An electrical console needs its front door. Datum: the centre of the opening, which is 280 wide and 660 high with 5 mm corners, in a 2 mm front. The door closes flush, against a soft seal on a stop behind it. Three surface hinges have their pins on the opening's right edge, at heights -275, +2 and +280; each leaf has two M5 screws, 21 mm from the pin and 48 apart. A cam lock, 19 mm with flats 16 apart, sits 110 mm left at mid-height. A stiffening channel, 30 wide and 600 long, will be welded behind, 55 mm left. An M5 earth stud goes at (90, -140). Screws must be removable from outside. 50 doors a year.

Flush closing and a seal that bears on the back both ask for a flat door, and the channel behind it supplies the stiffness. So this is a plain 2 mm sheet of S235, laser cut and powder coated, without folds.

It measures 276 by 656 mm, which leaves a 2 mm gap all round, and it weighs 2.8 kg. The corners have a 3 mm radius inside the opening's 5.

Two millimetres hold only two and a half turns of an M5 thread. The six hinge holes are therefore 6.4 mm, for clinch nuts pressed in from behind, and the screws come out from the front. The lock's hole is 19.2 mm round with flats 16.2 apart, so the barrel can't turn with the key. A 5 mm hole takes the earth stud.

The part in CadQuery (millimetres):

```python
"""Door, seen from outside: y is up, and the opening's centre is at x = 0, y = 600. The outer face is z = 0."""

import cadquery as cq

DESK_T = 2
DOOR_X, DOOR_LOW, DOOR_TOP, DOOR_GAP = 140, 270, 930, 2
DOOR_EARTH_AT = (90, 460)
HINGE_Z = (325, 602, 880)
HINGE_HOLES = (21, 24)
LOCK_X, LOCK_Z = -110, 600

DOOR_MID, DOOR_H = (DOOR_LOW + DOOR_TOP) / 2, DOOR_TOP - DOOR_LOW
HINGE_SCREWS = [(HINGE_HOLES[0], s * HINGE_HOLES[1]) for s in (-1, 1)]
CLINCH_HOLE = 6.4
BUTTON_HOLE = 19.2


def door_screws(side):
    return [(DOOR_X + side * x, height + y) for height in HINGE_Z for x, y in HINGE_SCREWS]


button = (
    cq.Workplane("XY", origin=(LOCK_X, LOCK_Z, 0))
    .circle(BUTTON_HOLE / 2)
    .extrude(-DESK_T)
    .intersect(
        cq.Workplane("XY", origin=(LOCK_X, LOCK_Z, 0))
        .rect(BUTTON_HOLE + 2, 16.2)
        .extrude(-DESK_T)
    )
)

door = (
    cq.Workplane("XY")
    .center(0, DOOR_MID)
    .rect(2 * (DOOR_X - DOOR_GAP), DOOR_H - 2 * DOOR_GAP)
    .extrude(-DESK_T)
    .edges("|Z")
    .fillet(3)
    .faces(">Z")
    .workplane(origin=(0, 0, 0))
    .pushPoints(door_screws(-1))
    .hole(CLINCH_HOLE)
    .pushPoints([DOOR_EARTH_AT])
    .hole(5)
    .cut(button)
)

result = door
```
